This fixed base carries a robot arm's vertical axis and encloses its last gear stage; 200 are needed a year, for indoor use, and mass hardly counts. From the axis at the top face, Z up and X toward the pinion, it stands at Z -114 on a deck with six M12 threads on a 284 mm circle centred at X 34, and a gear case bolts to the same face within 70 mm of X 112.5. On top sits a bearing carrier with a 186 mm skirt, 22 deep, centred at Y 0.5, whose bearing stands out 1 mm below and rests at Z -23; inside, a 191 mm gear turns at Z -76 to -36 against a pinion at X 112.5, whose 32 x 20 mm nose bearing starts at Z -32.5; an 18 mm stop pin at radius 122, -78°, spans Z -78.5 to 31.5 and takes 7.3 kN near its top from a stalled drive and up to 20 kN when struck at full speed, while the arm applies 1,780 N m of tilt and 890 N m of torque. Twelve M6 screws on a 202 mm circle about Y 0.5 hold the carrier, an 8 mm lid with eight M4 screws closes the gear chamber from below at Z -81, and grease enters from the +X side by an M20 x 1.5 plug. Two 10 mm dowels place the base on the deck; four M8 screws and two 8 mm dowels hold the gear case, and a switch bracket with two M5 screws and an M5 earth stud share its face.

The base must hold a bearing, a pinion and a stop pin in fixed relation under 1,780 N m of tilt. Mass hardly counts, so I choose cast iron for its stiffness. Sand casting on one core suits 200 a year, and milling from both sides finishes the seats.

A neck of 111 mm radius leaves 11 to 12 mm of wall round the 99 mm gear room. The foot flange is 310 mm across, just enough for 20 mm spot faces on the 284 mm bolt circle.

At peak torque the teeth push with 890 / (0.09375 x cos 20°) = 10.1 kN, partly into the pinion's nose bearing. Six ribs, 8 mm thick at the foot, tie that bearing's boss to the flange. Between the ribs, the boss has a draft of 5°, which leaves 6.1 mm of wall at the top of the pinion's room. A draft of 10° would leave 3.2 mm, too little for a sand casting of this size, whose core may shift by 1 mm.

A boss beside the neck grips the stop pin from Z -26 down, over 52.5 mm. This leaves the pin's upper part free to bend. Struck at full speed, it gives way at 20 kN at most, some 52 mm above the boss. The boss's mouth then bears 20,000 / (18 x 52.5) + 6 x 20,000 x 78 / (18 x 52.5²) = 210 MPa, about a third of what even a weak grey iron stands in compression. The carrier's seat is bored 0.5 mm off the axis, as its skirt requires.

The part in build123d (millimetres):

```python
"""Ribbed base."""

import math
from typing import NamedTuple
from build123d import *

def polar(radius, angle, centre=(0, 0)):
    return centre[0] + radius * math.cos(math.radians(angle)), centre[1] + radius * math.sin(math.radians(angle))


def circle_of(pcd, count, start=0, centre=(0, 0)):
    return [polar(pcd / 2, start + 360 * k / count, centre) for k in range(count)]


def both_sides(*points):
    """The points, then their mirror images across X in reverse order."""
    return [*points, *[(x, -y, *rest) for x, y, *rest in reversed(points) if y]]


class Gear(NamedTuple):
    module: float
    teeth: int
    shift: float
    low: float
    high: float
    thinned: float  # each tooth's share of the backlash

    @property
    def radius(self):
        return self.module * self.teeth / 2

    @property
    def tip(self):
        return self.radius + self.module * (1 + self.shift)


class Ring(NamedTuple):
    """A bearing or a seal."""
    bore: float
    outside: float
    width: float


class Stop(NamedTuple):
    """Where a stop pin stands and leaves its seat, and the lug that meets it."""
    radius: float
    angle: float
    seat: float
    lug: float

    @property
    def at(self):
        return polar(self.radius, self.angle)

    @property
    def tip(self):
        return self.radius + 6


class Holes(NamedTuple):
    """Holes that open toward way, from the face at level. Their places are on the next two axes (X: y, z; Y: z, x; Z: x, y)."""
    kind: str  # drill, tap, ream, flat (a counterbore or spot face) or bore (with a lead-in; H7 up to 100, milled above)
    d: float
    depth: float
    way: str
    level: float
    at: list = [(0, 0)]
    through: bool = False
    fine: float = 0

    @property
    def pitch(self):
        return self.fine or PITCH[self.d]


DRAFT = 1.2
LEAD_IN = 0.6
PITCH = {3: 0.5, 4: 0.7, 5: 0.8, 6: 1, 8: 1.25, 10: 1.5, 12: 1.75}
CLEARANCE = {3: 3.4, 4: 4.5, 5: 5.5, 6: 6.6, 8: 9, 10: 11, 12: 13.5}
PRESS = 0.015  # on the radius of a press fit
TIGHT = 0.02  # off the hole that an m6 dowel is pressed into
OUTPUT_GEAR = Gear(2.5, 75, -0.3, -76, -36, 0)
OUTPUT_PINION = Gear(2.5, 15, 0.3, -78, -34, 0)
PINION_AT = (OUTPUT_GEAR.radius + OUTPUT_PINION.radius, 0)
MAIN_SEAL = Ring(130, 160, 12)
NOSE_BEARING = Ring(25, 32, 20)
MAIN_SEAT = -23
GEAR_FLOOR = -33
CASE_SEAT = -114
GEAR_ROOM, PINION_ROOM = 99, 26  # radii
RING_FACE = 32
RETAINER_SKIRT = 186
ECCENTRIC = (0, 0.5)
RETAINER_CIRCLE = 101
RETAINER_SCREWS = circle_of(2 * RETAINER_CIRCLE, 12, 15, ECCENTRIC)
MAIN_SHOULDER = 166
CASE_SCREWS = both_sides(polar(53, 35, PINION_AT), polar(53, 92, PINION_AT))
CASE_DOWELS = both_sides(polar(53, 64, PINION_AT))
CHAMBER_SEAT = -81
CHAMBER_LEDGE = -84
CHAMBER_MOUTH = 111
LID_RADIUS = 109
LID_LOBE = 36
CHAMBER_RECESS = [((0, 0), LID_RADIUS + 1.5), (PINION_AT, LID_LOBE + 2.5)]
CHAMBER_SCREWS = [*circle_of(207, 6, 30), *both_sides(polar(31, 35, PINION_AT))]
HARD_STOP = {1: Stop(122, -78, -26, 14), 2: Stop(126, -23, 0, 28)}
STOP_PIN = 110
STOP_TOP = RING_FACE - 0.5
BUFFER = Ring(18, 24, 30)
STOP_FLOOR = STOP_TOP - STOP_PIN
STOP_BOSS = [(*polar(12, HARD_STOP[1].angle + side, HARD_STOP[1].at), 19) for side in (90, -90)]
BRACKET_SCREWS = [(93, 78), (105, 88)]
BASE_OFFSET = 34  # the foot flange lies off the arm's axis, toward the pinion
BASE_FLANGE, BASE_FLANGE_TOP, NECK = 155, -66, 111
BASE_BOLTS, BASE_DOWELS = (both_sides(*[polar(142, angle, (BASE_OFFSET, 0)) for angle in angles]) for angles in ((31, 80, 129), (105,)))
RIB_ANGLES, RIB = (-42, -21, -7, 7, 21, 42), 8
BASE_PLUG_X, BASE_PLUG_Z, BASE_PAD_WIDTH, GREASE_WAY_Z = 195, -82, 32, -75.5  # gear and pinion are greased through it
EARTH_AT = (50, 112)
BULKHEAD = 18


def wrap(circles, grow=0):
    """A taut line anticlockwise round circles (x, y, r; r < 0 in a hollow): centre, radius, first and last angle of each arc."""
    normals = []
    for (x0, y0, r0), (x1, y1, r1) in zip(circles, circles[1:] + circles[:1]):
        normals.append(math.degrees(math.atan2(y1 - y0, x1 - x0) - math.acos((r0 - r1) / math.hypot(x1 - x0, y1 - y0))))
    arcs = []
    for k, (x, y, r) in enumerate(circles):
        turn = (normals[k] - normals[k - 1]) % 360
        arcs.append(((x, y), r + grow, normals[k - 1], normals[k - 1] + (turn if r > 0 else turn - 360)))
    return arcs


def outline(circles, z=0, grow=0):
    arcs = wrap(circles, grow)
    with BuildSketch(Plane.XY.offset(z)) as sketch:
        with BuildLine():
            for k, (centre, r, first, last) in enumerate(arcs):
                Line(polar(arcs[k - 1][1], arcs[k - 1][3], arcs[k - 1][0]), polar(r, first, centre))
                ThreePointArc(*[polar(r, angle, centre) for angle in (first, (first + last) / 2, last)])
        make_face()
    return sketch.sketch


def lean(height, draft=DRAFT):
    return abs(height) * math.tan(math.radians(draft))


def drafted(circles, z0, z1, grow=0, draft=DRAFT, mode=Mode.ADD):
    """An extrusion that narrows from z0 to z1."""
    loft([outline(circles, z0, grow), outline(circles, z1, grow - lean(z1 - z0, draft))], ruled=True, mode=mode)


def boss(radius, z0, z1, *centres, draft=0, plane=Plane.XY, mode=Mode.ADD):
    """Cylinders from z0 to z1, or with draft cones that narrow that way."""
    with Locations(*[plane.location * Pos(*centre, (z0 + z1) / 2) for centre in centres or [(0, 0)]]):
        if draft:
            radii = (radius, radius - lean(z1 - z0, draft))
            Cone(*(radii if z1 > z0 else radii[::-1]), abs(z1 - z0), mode=mode)
        else:
            Cylinder(radius, abs(z1 - z0), mode=mode)


def block(xs, ys, zs, mode=Mode.ADD):
    with Locations(tuple(sum(span) / 2 for span in (xs, ys, zs))):
        Box(*[abs(b - a) for a, b in (xs, ys, zs)], mode=mode)


def polygon(plane, *points):
    with BuildSketch(plane) as sketch:
        with BuildLine():
            Polyline(*points, close=True)
        make_face()
    return sketch.sketch


def edges_at(part, z):
    return part.edges().filter_by(lambda edge: all(abs((edge @ t).Z - z) < 1e-4 for t in (0, 0.4, 1)))


def ribbed_base_skin(stock=0):
    with BuildPart() as skin:
        boss(BASE_FLANGE + lean(stock), CASE_SEAT - stock, BASE_FLANGE_TOP, (BASE_OFFSET, 0), draft=DRAFT)
        boss(NECK, BASE_FLANGE_TOP, stock, draft=DRAFT)
        fillet(edges_at(skin, BASE_FLANGE_TOP), 2)
        boss(35, BASE_FLANGE_TOP, -4, PINION_AT, draft=5)  # leaves 6.1 of wall at the top of the pinion's room
        drafted(STOP_BOSS, BASE_FLANGE_TOP, HARD_STOP[1].seat + 1)
        block((170, BASE_PLUG_X), (-BASE_PAD_WIDTH / 2, BASE_PAD_WIDTH / 2), (CASE_SEAT - stock, BASE_FLANGE_TOP))
        for angle in RIB_ANGLES:
            run = Vector(polar(BASE_FLANGE - 5, angle, (BASE_OFFSET, 0))) - Vector(PINION_AT)
            plane = Plane((*PINION_AT, BASE_FLANGE_TOP), x_dir=run, z_dir=(0, 0, 1))
            loft([polygon(plane, *both_sides((run.length, RIB / 2), (0, RIB / 2))), polygon(plane.offset(58), *both_sides((20, RIB / 2 - 1.5), (0, RIB / 2 - 1.5)))])
    return skin.part


def ribbed_base_room(past=0):
    with BuildPart() as room:
        boss(GEAR_ROOM, CASE_SEAT - past, GEAR_FLOOR)
        fillet(edges_at(room, GEAR_FLOOR), 3)
        boss(PINION_ROOM, CASE_SEAT - past, GEAR_FLOOR, PINION_AT)
        boss(CHAMBER_MOUTH, CASE_SEAT - past, CHAMBER_LEDGE)
        boss(LID_LOBE + 3, CASE_SEAT - past, CHAMBER_LEDGE, PINION_AT)
        boss(MAIN_SEAL.outside / 2, GEAR_FLOOR, past)
    return room.part


def mouth(way, level, point):
    """The place of a hole's mouth, with Z out of the metal."""
    plane = {"X": Plane.YZ, "Y": Plane.ZX, "Z": Plane.XY}[way[1]]
    return plane.location * Pos(*point, level) * Rot(180 * (way[0] == "-"), 0, 0)


def sunk(size, head, head_depth, depth, way, level, at):
    return [Holes("drill", CLEARANCE[size], depth, way, level, at, True), Holes("flat", head, head_depth, way, level, at)]


def case_seat_holes(through):
    return [Holes("tap", 8, BULKHEAD, "-Z", CASE_SEAT, CASE_SCREWS, through), Holes("ream", 8 - TIGHT, 10, "-Z", CASE_SEAT, CASE_DOWELS), Holes("tap", 5, 11, "-Z", CASE_SEAT, BRACKET_SCREWS)]


NOSE_BORE = NOSE_BEARING.outside - 3 * PRESS
NOSE_SEAT = GEAR_FLOOR + 0.5
MAIN_SEAT_HOLES = [Holes("bore", RETAINER_SKIRT, -MAIN_SEAT, "+Z", 0, [ECCENTRIC]), Holes("bore", MAIN_SHOULDER, MAIN_SEAT - GEAR_FLOOR, "+Z", MAIN_SEAT, through=True),
                   Holes("tap", 6, 15, "+Z", 0, RETAINER_SCREWS), Holes("flat", 48, 2, "-Z", NOSE_SEAT - 2, [PINION_AT]),
                   Holes("bore", NOSE_BORE, NOSE_BEARING.width, "-Z", NOSE_SEAT, [PINION_AT])]
CHAMBER_TAPS = Holes("tap", 4, 11, "-Z", CHAMBER_SEAT, CHAMBER_SCREWS)
RIBBED_BASE_HOLES = [*MAIN_SEAT_HOLES, *case_seat_holes(False), *sunk(12, 20, 2, BASE_FLANGE_TOP + 1 - CASE_SEAT, "+Z", BASE_FLANGE_TOP + 1, BASE_BOLTS),
                     Holes("ream", 10, 13, "-Z", CASE_SEAT, BASE_DOWELS), Holes("tap", 5, 13, "-Z", CASE_SEAT, [EARTH_AT]), CHAMBER_TAPS,
                     Holes("flat", 20, 2, "+Z", HARD_STOP[1].seat + 2, [HARD_STOP[1].at]), Holes("ream", BUFFER.bore, HARD_STOP[1].seat - STOP_FLOOR, "+Z", HARD_STOP[1].seat, [HARD_STOP[1].at]),
                     Holes("tap", 20, 17, "+X", BASE_PLUG_X, [(0, BASE_PLUG_Z)], fine=1.5), Holes("drill", 5, BASE_PLUG_X - PINION_AT[0] - PINION_ROOM - 20, "+X", BASE_PLUG_X - 21, [(0, GREASE_WAY_Z)], True)]


def drilled(table, turn=0):
    cutters = []
    for holes in table:
        r, depth = holes.d / 2, holes.depth
        profile = [(0, 0), (r + LEAD_IN, 0), (r, -LEAD_IN), (r, -depth)] if holes.kind == "bore" else [(0, 0), (r, 0), (r, -depth)]
        if holes.kind in ("tap", "ream") and not holes.through:
            core, run_on = (r - holes.pitch / 2, 3 * holes.pitch) if holes.kind == "tap" else (r - 0.1, 1)
            profile += [(core, -depth), (core, -depth - run_on)]
        cutter = Solid.revolve(polygon(Plane.XZ, *profile, (0, profile[-1][1])).face(), 360, Axis.Z)
        cutters += [Rot(0, 0, turn) * mouth(holes.way, holes.level, point) * cutter for point in holes.at]
    add(cutters, mode=Mode.SUBTRACT)


def chamber_seat():
    for centre, radius in CHAMBER_RECESS:
        boss(radius, CHAMBER_LEDGE - 1, CHAMBER_SEAT, centre, mode=Mode.SUBTRACT)


with BuildPart() as base:
    add(ribbed_base_skin())
    add(ribbed_base_room(), mode=Mode.SUBTRACT)
    chamber_seat()
    drilled(RIBBED_BASE_HOLES)

result = base.part
```
